- Holds the fixed axle of a hub motor up in a suspension arm; removed from below to change the wheel.
- Datum: axle centre.
- Axle: Ø16 with two flats 13 apart, lying level, so the lower flat is 6.5 below centre and 9.3 wide.
- Arm: 20 wide. Its underside is 6 below centre, in a recess 45.5 long. It has M6 threads 15 ahead of and behind the axle, tightened to 6 N m.
- Loads: 7 N m peak motor torque about the axle; 152 N wheel load, 41 to the side of the arm's middle.
- The chassis floor below is open for at least 31 each way along the arm.
- Dust and mop water.
- 800 a year.

A plain bar does this job, so the clamp is sawn from 6061-T6 flat bar, drilled in a jig and tumbled. It measures 20 x 44 x 12 mm: as wide as the arm, and 1.5 mm shorter than the recess.

The bar bears on the axle's flat and stays 0.5 mm clear of the arm, so all the screw force reaches the axle. At 6 N m an M6 screw pulls about 5 kN (6 / (0.2 × 0.006)). The pair presses the flat with 10 kN, and 10 kN × 4.7 mm = 47 N m resists the motor's 7 N m.

That preload sets the thickness. Bending at mid-length is 5,000 × (15 − 2.3) = 63 N m. On a 20 x 12 section that gives 132 MPa, about half the alloy's yield. The two 6.6 mm holes let the bar find its seat on the flat.

The model, in CadQuery:

```python
"""Axle clamp. Its underside lies on z = 0, 18.5 below the axle's centre; y runs along the arm."""

import cadquery as cq

CLEAR = {3: 3.4, 4: 4.5, 5: 5.5, 6: 6.6, 8: 8.5, 12: 12.5}  # screw: clearance hole
ARM_W = 20
CLAMP_L, CLAMP_T, CLAMP_SCREW_Y = 44, 12, 15
SIDES = (1, -1)  # of the axle, along y

clamp = (
    cq.Workplane("XY")
    .box(ARM_W, CLAMP_L, CLAMP_T, centered=(True, True, False))
    .faces(">Z")
    .workplane(origin=(0, 0, CLAMP_T))
    .pushPoints([(0, s * CLAMP_SCREW_Y) for s in SIDES])
    .hole(CLEAR[6])
)

result = clamp
```
